The bonnet of a small tracked machine needs its front closed, with cooling air let in. 200 a year.

Looking from the centre line and the ground, the bonnet's 2 mm skin ends flush from 305 on the left to 533 on the right, with its top at 767. Its outer corners are 50 mm radius at the upper left and 5 mm at the upper right. The bottom edge should sit at 314, just above the rails. A cross bar behind it offers M6 threads at 340 high: 260 left, 115 right and 490 right.

Air goes to a radiator core that spans 222 left to 282 right and 370 to 710 high, some way behind. It needs at least 0.07 m² of opening. Branches thicker than 20 mm must stay out. The panel lifts off with the bonnet, and sees rain and dust.

A flat sheet does it: 2 mm DC01, the same thickness as the skin, so the edges weld together without burning through. It is 838 × 453 mm, with the bonnet's 50 and 5 mm corners, and it stiffens the open end of the bonnet.

Air enters through 24 slots in three columns of eight, each 216 × 16 mm. Together they open 0.082 m². The 16 mm height keeps thicker branches out. Strips 20 mm high between rows and 34 mm wide between columns keep the sheet stiff. The slots lie between 432 and 700 mm high, within the core's height; the right column stands mostly beside the core.

Laser cutting makes outline, slots and holes in one pass. Louvres would need a press tool, which 200 a year does not justify.

Three 8 mm holes near the bottom take M6 screws into the cross bar. The extra clearance absorbs the welded bonnet's errors.

The part in build123d (millimetres):

```python
"""Front panel."""

from math import acos, asin, atan2, cos, degrees, dist, radians, sin, tan
from build123d import *

CLEAR = {3: 3.4, 4: 4.5, 6: 7, 8: 9, 10: 11, 12: 13.5, 16: 17.5}  # clearance holes
RAIL_H = 100
RAIL_Z = 210
RAIL_TOP = RAIL_Z + RAIL_H
SKIN, SKIN_R = 2, 3
BONNET_X0, BONNET_X1, BONNET_Z, SHOULDER_R = -305, 533, 767, 48
NOSE_SCREW_XS, NOSE_SCREW_Z = (-520, -345, -260, 115, 490), 340
SILL_Z = RAIL_TOP + 4


def polar(radius, angle, centre=(0, 0)):
    return (centre[0] + radius * cos(radians(angle)), centre[1] + radius * sin(radians(angle)))


def heading(a, b):
    return degrees(atan2(b[1] - a[1], b[0] - a[0]))


def closed(edges):
    face = Face(Wire(edges))
    return face if face.normal_at().Z > 0 else -face


def chained(stations):
    """Edges round a loop of stations, each a sharp point or the three points of an arc."""
    edges = []
    for here, following in zip(stations, stations[1:] + stations[:1]):
        if len(here) == 3:
            edges.append(Edge.make_three_point_arc(*here))
        if (Vector(here[-1]) - Vector(following[0])).length > 1e-6:
            edges.append(Edge.make_line(here[-1], following[0]))
    return edges


def outline(*corners):
    """A polygon of corners (u, v) or (u, v, radius)."""
    stations = []
    for k, corner in enumerate(corners):
        here = Vector(*corner[:2])
        if len(corner) == 2 or not corner[2]:
            stations.append([here])
            continue
        back, ahead = ((Vector(*corners[n % len(corners)][:2]) - here).normalized() for n in (k - 1, k + 1))
        half, radius = acos(back.dot(ahead)) / 2, corner[2]
        crown = (back + ahead).normalized() * (radius / sin(half) - radius)
        stations.append([here + back * radius / tan(half), here + crown, here + ahead * radius / tan(half)])
    return closed(chained(stations))


def disc(diameter, at=(0, 0)):
    return Pos(*at) * Face(Wire.make_circle(diameter / 2))


def wrapped(*wheels):
    """What a string encloses, run anticlockwise round wheels (u, v, radius); a negative radius presses from outside."""
    leaving = [heading(a, b) - 90 + degrees(asin((a[2] - b[2]) / dist(a[:2], b[:2]))) for a, b in zip(wheels, wheels[1:] + wheels[:1])]
    stations = []
    for k, wheel in enumerate(wheels):
        turn = (leaving[k] - leaving[k - 1]) % (360 if wheel[2] > 0 else -360)
        stations.append([polar(wheel[2], leaving[k - 1] + turn * share, wheel) for share in (0, 0.5, 1)])
    return closed(chained(stations))


def slot(a, b, width):
    return wrapped((*a, width / 2), (*b, width / 2))


def bosses(diameter, points, start, end, plane=Plane.XY, mode=Mode.ADD):
    extrude([plane.offset(start) * disc(diameter, at) for at in points], end - start, mode=mode)


def holes(diameter, points, start, end, plane=Plane.XY):
    bosses(diameter, points, start, end, plane, Mode.SUBTRACT)


def pad(sketch, start, end, plane=Plane.XY, mode=Mode.ADD):
    faces = sketch if isinstance(sketch, list) else sketch.faces()
    extrude([plane.offset(start) * face for face in faces], end - start, dir=plane.z_dir, mode=mode)


def pocket(sketch, start, end, plane=Plane.XY):
    pad(sketch, start, end, plane, Mode.SUBTRACT)


with BuildPart() as piece:
    extrude(outline((BONNET_X0, SILL_Z), (BONNET_X1, SILL_Z, 5), (BONNET_X1, BONNET_Z, SKIN_R + SKIN), (BONNET_X0, BONNET_Z, SHOULDER_R + SKIN)), SKIN)
    pocket([slot((x, z), (x + 200, z), 16) for x in (-236, 14, 264) for z in range(440, 720, 36)], 0, SKIN)  # cooling air
    holes(CLEAR[6] + 1, [(x, NOSE_SCREW_Z) for x in NOSE_SCREW_XS[2:]], 0, SKIN)

result = piece.part
```
